Two battery packs stand side by side on a thin metal tray in a drone. A layer between them and the tray protects their soft cases.

Origin midway between the packs, in mm:
- Each pack is 78 wide, 190 long and 3.85 kg. The pair covers 160 x 190.
- The tray has a window of 96 x 130 under the middle, to be left open.
- At both ends the tray bends upward, starting at y = ±91.5.
- Straps pass down through the tray just outside x = ±80.
- Two screw heads, 7.6 across and 2.2 high, stand on the tray at (62, ±20).
- Hard landings reach 8 g.
- The packs are changed after every flight; the layer stays in place.
- 80 a year.

The packs need a soft seat that also lifts them over the screw heads. Foam 5 mm thick stands 2.8 mm above the heads, and a 10 mm hole round each lets it lie flat. In a hard landing the pair presses with 7.7 kg x 8 g = 600 N on about 12,900 mm², or 0.05 MPa, so a fairly firm foam is wanted.

The outline is 152 x 168 mm, smaller than the packs. It ends 7.5 mm before the tray's bends, so it doesn't ride up them, and stays 4 mm inside the straps. The middle is cut out to match the tray's window.

It is laser cut from self-adhesive sheet, which needs no die at this number, and sticks to the tray while packs come and go.

The part in OpenSCAD (millimetres):

```openscad
// Battery pad.

$fn = 96;

TRAY_SCREWS = [for (y = [20, -20]) [215, y]];
PACK = [78, 190, 130];
PACK_X = [112, 194];
PAD_T = 5;
PACK_WINDOW = [96, 130, 12];  // in tray and pad
PACK_MID = (PACK_X[0] + PACK_X[1]) / 2;
PACK_SPAN = PACK_X[1] - PACK_X[0] + PACK[0];

module rounded_rectangle(x, y, r) {
    offset(r = r)
        square([x - 2 * r, y - 2 * r], center = true);
}

linear_extrude(height = PAD_T)
    difference() {
        rounded_rectangle(PACK_SPAN - 8, PACK[1] - 22, 6);
        rounded_rectangle(PACK_WINDOW[0], PACK_WINDOW[1], PACK_WINDOW[2]);
        for (p = TRAY_SCREWS)
            translate([p[0] - PACK_MID, p[1]])
                circle(d = 10);
    }
```
